This is the rear half of a toy robot's upper arm, which a child spreads sideways from 9° to 65° and which must hold its pose. Datum is the spread pivot, a fore-and-aft line, in the plane where the front half meets this one. A shoulder disc 41 mm across and 13.8 mm thick lies between the halves. It has an 8.7 mm bore, a 7.5 x 1.5 mm O-ring in a 10.5 mm groove, and arc slots 5.2 mm wide at 13 mm radius that end at the limits. Its shaft, 13 mm across where it leaves the rim, runs toward the body, square to the arm at 0°. The front half offers 5.4 mm posts for 2.6 mm screws; they meet this half on the pivot, 7.2 mm ahead, and in the seam 27 mm below, and reach 0.8 mm into it. The elbow's axis runs crosswise 54 mm below; the forearm leaves 14.6 mm between its cheeks, and its 8.2 mm journal turns in a like O-ring. When the arm is straight, the forearm's flat top lies 11 mm below that axis. A 10 N push on the hand, 156 mm from the pivot, must do no harm. 200,000 a year.

The pivot post belongs on this half: it runs right through the shoulder disc and meets the front half's post beyond it, so one screw on the pivot line clamps the arm. The post is 8.2 mm across at the O-ring, which squeezes the ring by about 23%. A cone at its tip opens the ring during assembly. The screw's well is inside the post and leaves about 1.4 mm of wall.

A 5 mm peg, 13 mm below the pivot, runs in the disc's slot. The push gives 1.56 N m, or 120 N at the peg's radius, and a like peg in front takes half. Sixty newtons about 1.8 mm from its root make 9.4 MPa in bending, fine for ABS. A rib backs the peg.

Below, half of a 26 mm elbow drum, 14 mm wide, has half the bore and the ring's groove. A lug on it stops the straight forearm. The shell is moulded with 2 mm walls, but some places are thicker. The drum's middle web, which carries the ring's groove, is 4.2 mm, and the rim and neck over it show from behind between the forearm's cheeks. A shallow groove round the rim and up the neck, 5 mm wide and 0.3 mm deep, hides the sink there. It breaks off at the lug, which it would undercut. The front half's designer is asked for the same groove round that half's rim, so that the two meet at the seam. The lug is 6 mm wide, but a sink in it does no harm. The raised boss behind the pivot would be up to 4 mm thick if it were solid, and would show a sink. It is cored from inside round the post, out to 8 mm radius and up to 19.2 mm from the seam, which leaves about 2 mm. A solid 5 mm peg would show a sink on the arm's back too. It has a 2.5 mm hole from its tip to 17.4 mm from the seam, which leaves 2 mm of wall behind it and raises its bending stress only from 8.8 to 9.4 MPa. Its rib is 1.2 mm thick at the wall, since one as thick as the wall would sink as well. There the 60 N, 11.7 mm away, make about 17 MPa across the rib's 14 mm, under half of what ABS bears.

The part in CadQuery (millimetres):

```python
"""Upper arm back."""

import math
import cadquery as cq

WALL, DRAFT, POST_DRAFT, RIB_DRAFT = 2.0, 1.0, 0.75, 0.6
SCREW_HOLE = 2.9
POST = 5.4
WELL = 5.2
WELL_POST = 8.0
SOCKET, SCREW_SEAT, POST_REACH = 0.8, 2.6, 75
FRICTION_POST = 8.2
RING_GROOVE = 10.5
UPPER_ARM = 54
UPPER_ROWS = [(-40.6, 14, 12.5), (-33, 16.3, 14.8), (-21, 19.5, 18), (-10, 21.4, 19.8), (0, 21.8, 20.3), (8, 20.3, 19.4), (15, 15.8, 16.2), (19.7, 9, 10.3), (21.7, 2, 2.6)]  # z, half width, depth
KNUCKLE_R = 20.5
KNUCKLE_HALF = 6.9
SLOT_END = -4
SHOULDER_MEET = -7.2
UPPER_SCREW = (0, -27)
SPREAD_PEG_R = 13
SPREAD_PEG_D = 5
ELBOW_R = 13
ELBOW_HALF = 7
ELBOW_LAND = 11
SINK_GROOVE = (5, 0.3)  # width and depth; it hides the sink over the drum's middle web
BOSS_CORE = (8, 19.2)  # radius and end of the room in the boss behind the pivot
PEG_HOLE = (2.5, 17.4)  # diameter and end


def tan(degrees):
    return math.tan(math.radians(degrees))


def pad(x0, x1, z0, z1, y0, y1, draft=DRAFT):
    """A rectangle extruded from y0 to y1; it narrows on the way by the draft, or widens if that is negative."""
    wide, high = x1 - x0, z1 - z0
    inset = 2 * abs(y1 - y0) * tan(draft)
    return (
        cq.Workplane("XZ", origin=((x0 + x1) / 2, y0, (z0 + z1) / 2))
        .rect(wide, high)
        .workplane(offset=y0 - y1)
        .rect(wide - inset, high - inset)
        .loft(ruled=True)
    )


def turned(axis, z, profile):
    """The closed profile of corners (radius, h) revolved about a line at height z along the axis, x or y."""
    points = [(h, -r) if axis == "x" else (r, h) for r, h in profile]
    end = (1, 0, 0) if axis == "x" else (0, 1, 0)
    return cq.Workplane("XY", origin=(0, 0, z)).polyline(points).close().revolve(360, (0, 0, 0), end)


def peg(axis, z, h0, h1, d, draft=0):
    """A round peg or hole, d across at h0, that narrows toward h1 by the draft."""
    return turned(axis, z, [(0, h0), (d / 2, h0), (d / 2 - abs(h1 - h0) * tan(draft), h1), (0, h1)])


def brick(x0, x1, y0, y1, z0, z1):
    return cq.Workplane("XY", origin=(x0, y0, z0)).box(x1 - x0, y1 - y0, z1 - z0, centered=False)


def oval(a0, a1, high, full=2.0):
    """Half a superellipse from a0 to a1 as points (a, height); its ends lean in for draft."""
    points = []
    for k in range(13):
        c, s = -math.cos(k * math.pi / 12), math.sin(k * math.pi / 12) if 0 < k < 12 else 0
        r = (abs(c) ** full + s**full) ** (-1 / full)
        points.append(((a0 + a1) / 2 + r * c * ((a1 - a0) / 2 - r * s * high * tan(1.5)), r * s * high))
    return points


def offset(net, grow):
    """The net of a skin moved outward along its normals. Its rims stay in the parting plane, and its end rows stay flat."""
    last, wide = len(net) - 1, len(net[0]) - 1
    moved = []
    for i, row in enumerate(net):
        moved.append([])
        for j, p in enumerate(row):
            normals = [(net[a + 1][b] - net[a][b + 1]).cross(net[a + 1][b + 1] - net[a][b]).normalized()
                       for a in (i - 1, i) for b in (j - 1, j) if 0 <= a < last and 0 <= b < wide]
            n = sum(normals, cq.Vector(0, 0, 0))
            n = cq.Vector(n.x, n.y if 0 < j < wide else 0, n.z).normalized()
            way = n * (len(normals) / sum(n.dot(m) for m in normals))
            if i in (0, last):
                level, end = cq.Vector(n.x, n.y, 0), 1 if i else -1
                way = level * ((way.Length - n.z * end) / level.Length**2) + cq.Vector(0, 0, end)
            moved[-1].append(p + way * grow)
    return moved


def upper_skin(grow=0):
    """Half of the sculpted body, standing on its parting plane. grow thickens it, and both ends take draft."""
    middle, half = (UPPER_ROWS[0][0] + UPPER_ROWS[-1][0]) / 2, (UPPER_ROWS[-1][0] - UPPER_ROWS[0][0]) / 2
    net = [[cq.Vector(x, y, z) for x, y in oval(-wide, wide, deep, 2.3)] for z, wide, deep in UPPER_ROWS]
    net = offset(net, grow) if grow else net
    guide = net[len(net) // 2]
    pace = [sum((guide[k + 1] - guide[k]).Length ** 0.5 for k in range(j)) for j in range(len(guide))]

    def framed(p, s):
        return cq.Vector(p.x, p.y, p.z - p.y * tan(DRAFT) * (s - middle) / half)

    def leaving(row, a, b):
        """A row's tangent at the rim, between its points a and b. It keeps leaning in, for draft."""
        near = (row[b] - row[a]) * (1 / (pace[b] - pace[a]))
        rise = cq.Vector(0, near.y, 0)
        return rise + (near - rise) * (0.5 if (near - rise).Length > rise.Length * tan(3) else 1)

    curves = []
    for row, (s, _, _) in zip(net, UPPER_ROWS):
        ways = [framed(leaving(row, 0, 1), s), framed(leaving(row, len(row) - 2, len(row) - 1), s)]
        curves.append(cq.Edge.makeSpline([framed(p, s) for p in row], ways, parameters=pace, scale=False))

    sculpted = cq.Solid.makeLoft([cq.Wire.assembleEdges([c]) for c in curves])
    faces = [f for f in sculpted.Faces() if f.geomType() != "PLANE"]
    closers = [cq.Edge.makeLine(row[-1], row[0]) for row in (net[0], net[-1])]
    rim = [e for f in faces for e in f.Edges() if abs(e.positionAt(0.5).y) < 1e-5]
    for edges in ([curves[0], closers[0]], [curves[-1], closers[1]], [*rim, *closers]):
        faces.append(cq.Face.makeFromWires(cq.Wire.assembleEdges(edges)))
    return cq.Workplane(obj=cq.Solid.makeSolid(cq.Shell.makeShell(faces)).fix())


def well_post(z, meet=0):
    """The tube round a screw's well. The two shells' posts meet at meet."""
    return peg("y", z, meet, meet + POST_REACH, WELL_POST, -POST_DRAFT)


def well(z, meet=0):
    return peg("y", z, meet + SCREW_SEAT, meet + POST_REACH, WELL, -POST_DRAFT)


def well_floor(z, meet=0):
    """The screw's clearance hole, and the socket that locates the other shell's post."""
    return turned("y", z, [(0, meet - 1), (POST / 2 + 0.25, meet - 1), (POST / 2 + 0.25, meet), (POST / 2 + 0.08, meet + SOCKET), (SCREW_HOLE / 2, meet + SOCKET),
                           (SCREW_HOLE / 2, meet + SCREW_SEAT + 1), (0, meet + SCREW_SEAT + 1)])


def ring_post(tip, root, d):
    """A joint's post. The cone at its tip opens the O-ring that it turns in."""
    cone = tip + 1.2
    return turned("y", 0, [(0, tip), (d / 2 - 0.55, tip), (d / 2, cone), (d / 2 + (root - cone) * tan(POST_DRAFT), root), (0, root)])


def sink_groove():
    """A shallow groove round the drum's rim and up its neck. It widens outward, for draft."""
    (wide, deep), land = SINK_GROOVE, ELBOW_LAND - 0.05
    floor = peg("x", -UPPER_ARM, -10, 10, 2 * (ELBOW_R - deep)).union(
        brick(-10, 10, deep - land, land - deep, -UPPER_ARM, 20 - UPPER_ARM))
    return pad(-wide / 2, wide / 2, -75, 16 - UPPER_ARM, -1, 15, -RIB_DRAFT).cut(floor)


def elbow_drum():
    """The middle knuckle of the elbow. Behind, a lug stops the straight forearm."""
    land = ELBOW_LAND - 0.05
    drum = peg("x", -UPPER_ARM, -10, 10, 2 * ELBOW_R).union(brick(-10, 10, 0, land, -UPPER_ARM, 15 - UPPER_ARM))
    # grooved before the lug is added, so that the lug isn't undercut
    drum = drum.cut(sink_groove()).intersect(pad(-ELBOW_HALF, ELBOW_HALF, -75, 16 - UPPER_ARM, 0, 15, RIB_DRAFT))
    return drum.union(pad(-3, 3, -UPPER_ARM - land - 0.1, -UPPER_ARM - 6, 5, 12, RIB_DRAFT))


def elbow_pocket():
    inside = peg("x", -UPPER_ARM, -10, 10, 2 * (ELBOW_R - WALL)).union(
        brick(-10, 10, -9, 9, -UPPER_ARM, 18 - UPPER_ARM))
    return pad(2.1, ELBOW_HALF - 1.8, -75, 17 - UPPER_ARM, 0, 15, RIB_DRAFT).intersect(inside)


# The slot for the knuckle with room for its rim, and the elbow's bore with the groove for its O-ring.
gap = KNUCKLE_HALF + 0.3
r, groove = FRICTION_POST / 2 + 0.3, RING_GROOVE / 2
slot = pad(-30, 30, SLOT_END, 30, 0, gap)
rim_room = peg("y", 0, 0, gap - 0.05, 2 * KNUCKLE_R + 0.6, 8)
bore = turned("x", -UPPER_ARM, [(0, -9), (r, -9), (r, -1.05), (groove, -0.95), (groove, 0.95), (r, 1.05), (r, 9), (0, 9)])

# A peg that runs in the knuckle's slot, and the rib that backs it.
stop = peg("y", -SPREAD_PEG_R, KNUCKLE_HALF - 2.4, 30, SPREAD_PEG_D, -POST_DRAFT)
web = pad(-7, 7, -SPREAD_PEG_R - 0.5, 0.5 - SPREAD_PEG_R, KNUCKLE_HALF + 0.6, KNUCKLE_HALF + 60.6, -RIB_DRAFT)
journal = ring_post(SHOULDER_MEET, 30, FRICTION_POST - 0.17)

# The shell's room, less the posts and ribs that stand in it.
room = (
    upper_skin(-WALL)
    .union(peg("y", 0, 16, BOSS_CORE[1], 2 * BOSS_CORE[0], DRAFT))
    .cut(journal)
    .cut(stop)
    .cut(web)
    .cut(well_post(UPPER_SCREW[1]))
)

shell = (
    upper_skin()
    .union(elbow_drum())
    .union(turned("y", 0, [(0, 16), (10.5, 16), (10.3, 19.6), (8.6, 21.2), (0, 21.7)]))
    .cut(slot)
    .cut(rim_room)
    .cut(bore)
    .cut(room)
)

within = brick(-50, 50, -50, KNUCKLE_HALF + 0.4, -50, 50)
shell = shell.union(journal.intersect(within)).union(stop.intersect(within))

pocket = elbow_pocket()
shell = (
    shell.cut(pocket)
    .cut(pocket.mirror("YZ"))
    .cut(peg("y", -SPREAD_PEG_R, KNUCKLE_HALF - 3, PEG_HOLE[1], PEG_HOLE[0], POST_DRAFT))
)
for z, meet in ((0, SHOULDER_MEET), (UPPER_SCREW[1], 0)):
    shell = shell.cut(well(z, meet)).cut(well_floor(z, meet))

result = shell
```
